This part takes air from a pipe and spreads it over the top of a rotor that sucks it in, up to 30 L/min, under water; 40 a year.

Datum: the underside of the motor's oil housing, measuring down, and the shaft's axis. The housing enters with a 93.9 mm spigot, 10 mm long, with an O-ring. Four M6 screws on a 118 mm circle, 45 degrees off the pipe, clamp the whole head. A steel ring round the rotor, 132 mm outside and 93.5 mm in its bore, begins at 42 mm and must be centred. The rotor's top runs at 44.75 mm; its air vanes start at 30 mm radius. The 20 mm shaft passes through a bush of 26 mm outside, with a 32 mm flange on top.

The pipe's elbow has an R1/2 thread, 21 mm below the datum. A mounting ring with a 134 mm bore surrounds the top 6 mm.

It is a cup with a perforated floor. All its fits lie round one axis, so it is turned from 304 bar; holes and port follow on the mill.

The height adds up from what must fit: 10 mm for the housing's spigot, 21 mm for the G1/2 port and 12 mm of floor to hold the bush, 44 mm in all with a little room. The 94 mm register has a 20 degree lead-in for the O-ring.

Below, a pilot of 93.4 mm, 2 mm long, centres the ring. Its face ends 0.75 mm above the rotor.

The floor has 24 holes of 3 mm, eight at 20 mm radius and sixteen at 26 mm. All lie inside the vanes' start, where the rotor sucks, and outside the bush's flange. Together they open 170 mm², so 30 L/min pass at about 3 m/s.

The 132 mm outside passes the mounting ring, and a 30 mm spot face gives the port a flat start.

The model, in CadQuery:

```python
"""Air chamber. A cup whose perforated floor lets the air into the eye of the rotor's air vanes."""

from math import cos, radians, sin, tan
import cadquery as cq

THREAD = {4: (0.7, 3.3, 4.5), 5: (0.8, 4.2, 5.5), 6: (1, 5, 6.6), 8: (1.25, 6.8, 9), 10: (1.5, 8.5, 11), 12: (1.75, 10.2, 13.5)}
EDGE = 0.5  # broken edge of turned pieces
LEAD_IN = 1  # radial width of the register's lead-in
RING_LEAD_ANGLE = 20  # lead-in of a bore that an O-ring enters
SLIDE_FIT = 0.1  # play of a spigot in its register
BODY_D = 132
SMALL_REGISTER = 94
SCREW_R = 59  # circle of the head's screws
CHAMBER_H, CHAMBER_FLOOR, PILOT_L = 44, 12, 2
AIR_HOLE_D, AIR_HOLE_RINGS = 3, ((20, 8), (26, 16))
PORT_Z = -21
PORT_D = 20.955
PORT_SPOT_D = 30
PORT_SPOT_R = 64
BUSH_D = 26
IMPELLER_D = 92
TIP_GAP = 0.75
HEAD_M = 6
CHAMBER_SCREWS = (45, 135, 225, 315)
SHEAR_BORE = IMPELLER_D + 2 * TIP_GAP


def mouth(d, at, bottom, lead=LEAD_IN):
    """Corners of a bore with its lead-in, from its mouth to its bottom."""
    way = 1 if bottom > at else -1
    return [(d / 2 + lead, at), (d / 2, at + way * lead), (d / 2, bottom)]


def register(d, at, bottom):
    """Corners of a bore that an O-ring enters, from its mouth to its bottom."""
    way = 1 if bottom > at else -1
    return [(d / 2 + LEAD_IN, at), (d / 2, at + way * LEAD_IN / tan(radians(RING_LEAD_ANGLE))), (d / 2, bottom)]


def polar(r, angle):
    return r * cos(radians(angle)), r * sin(radians(angle))


def air_holes():
    return [polar(r, 360 * (k + 0.5) / count) for r, count in AIR_HOLE_RINGS for k in range(count)]


r, pilot, step, floor = BODY_D / 2, (SHEAR_BORE - SLIDE_FIT) / 2, PILOT_L - CHAMBER_H, CHAMBER_FLOOR - CHAMBER_H
chamber = (
    cq.Workplane("XZ")
    .polyline([(BUSH_D / 2, -CHAMBER_H), (pilot - EDGE, -CHAMBER_H), (pilot, EDGE - CHAMBER_H), (pilot, step), (r - EDGE, step), (r, step + EDGE), (r, -EDGE), (r - EDGE, 0),
               *register(SMALL_REGISTER, 0, floor), *mouth(BUSH_D, floor, -CHAMBER_H, EDGE)[:2]])
    .close()
    .revolve(360, (0, 0, 0), (0, 1, 0))
    .copyWorkplane(cq.Workplane("XY"))
    .pushPoints(air_holes())
    .hole(AIR_HOLE_D)
    .pushPoints([polar(SCREW_R, a) for a in CHAMBER_SCREWS])
    .hole(THREAD[HEAD_M][2])
)

port = cq.Workplane("YZ", origin=(PORT_SPOT_R, 0, PORT_Z))
chamber = (
    chamber
    .cut(port.circle(PORT_SPOT_D / 2).extrude(PORT_SPOT_D))
    .cut(port.circle(PORT_D / 2).extrude(-PORT_D))
)

result = chamber
```
